A lead screw hangs behind an 80 x 80 mm column and raises a shelf that weighs 22 kg with its equipment. The screw needs a support at the column's top, and the column's open end needs closing.

From the column's centre, the end has M8 threads at (20, 20) and (-20, -20). The screw's axis is 64 mm behind the centre. It hangs by a nut above a flanged plastic bush, 12.06 mm outside, 18 mm across the flange, pressed into the support.

The shelf has a strip 40.5 to 55 mm behind the column's centre. At the top of its travel that strip should come to rest against this part, so that the shelf can't run off the column. Screw heads 8.5 mm across stand 5 mm above the shelf, 45 mm behind and 45 mm in front of the column's centre, 22 mm to its left on one column and to its right on the other. They must pass beside this part.

People brush past it at head height when seated, so no sharp corners. Indoors, 24 per year.

One flat plate can close the column, hang the screw and stop the shelf, so I cut all three jobs from 5 mm 6061-T6 by laser.

The main part is an 80 mm square with 4 mm corners, like the column's own outline. A tail 32 mm wide runs back to the screw and ends in a half round, 80 mm from the centre. It crosses above the shelf's rear strip, which therefore meets it at the top of the travel. The shelf's screw heads pass 1.75 mm beside the tail and 0.75 mm outside the square.

The screw hangs 24 mm beyond the column's edge. 216 N x 24 mm / 133 mm³ = 39 MPa in the tail, a seventh of the alloy's yield. The inner corners where the tail begins are rounded by 4 mm.

The bush's seat is reamed to 12 mm in a jig, because a laser-cut hole is too rough for a press fit. Two 9 mm holes take M8 screws into the column. The cap is tumbled.

The part in FreeCAD (millimetres):

```python
"""Column cap. Its tail carries the lead screw, and is the shelf's upper stop."""

import FreeCAD as App
import Part
from FreeCAD import Vector

CLEAR = {2.5: 2.9, 3: 3.4, 4: 4.5, 5: 5.5, 6: 6.6, 8: 9}
PROFILE = 80
GRID = 20
COLUMN_CAP_T = 5
DIAGONAL = [(GRID, GRID), (-GRID, -GRID)]
GUSSET_T = 10
LIFT_BUSH = (12, 18, 1)
LIFT_NUT = (50, 28, 30)
LIFT_Y = PROFILE / 2 + GUSSET_T + LIFT_NUT[1] / 2

cap = Part.makeBox(PROFILE, PROFILE, COLUMN_CAP_T, Vector(-PROFILE / 2, -PROFILE / 2, 0))
cap = cap.makeFillet(4, [e for e in cap.Edges if abs(e.Length - COLUMN_CAP_T) < 1e-6])

r = 32 / 2
tail = Part.Wire([
    Part.LineSegment(Vector(-r, 0, 0), Vector(r, 0, 0)).toShape(),
    Part.LineSegment(Vector(r, 0, 0), Vector(r, LIFT_Y, 0)).toShape(),
    Part.Arc(Vector(r, LIFT_Y, 0), Vector(0, LIFT_Y + r, 0), Vector(-r, LIFT_Y, 0)).toShape(),
    Part.LineSegment(Vector(-r, LIFT_Y, 0), Vector(-r, 0, 0)).toShape(),
])
cap = cap.fuse(Part.Face(tail).extrude(Vector(0, 0, COLUMN_CAP_T))).removeSplitter()

# The inside corners, where the tail leaves the plate
corners = [
    e for e in cap.Edges
    if abs(abs(e.CenterOfMass.x) - r) < 1e-3 and abs(e.CenterOfMass.y - PROFILE / 2) < 1e-3
]
cap = cap.makeFillet(4, corners)

holes = [Part.makeCylinder(CLEAR[8] / 2, COLUMN_CAP_T + 2, Vector(x, y, -1)) for x, y in DIAGONAL]
holes.append(Part.makeCylinder(LIFT_BUSH[0] / 2, COLUMN_CAP_T + 2, Vector(0, LIFT_Y, -1)))

result = cap.cut(holes)
Part.show(result)
```
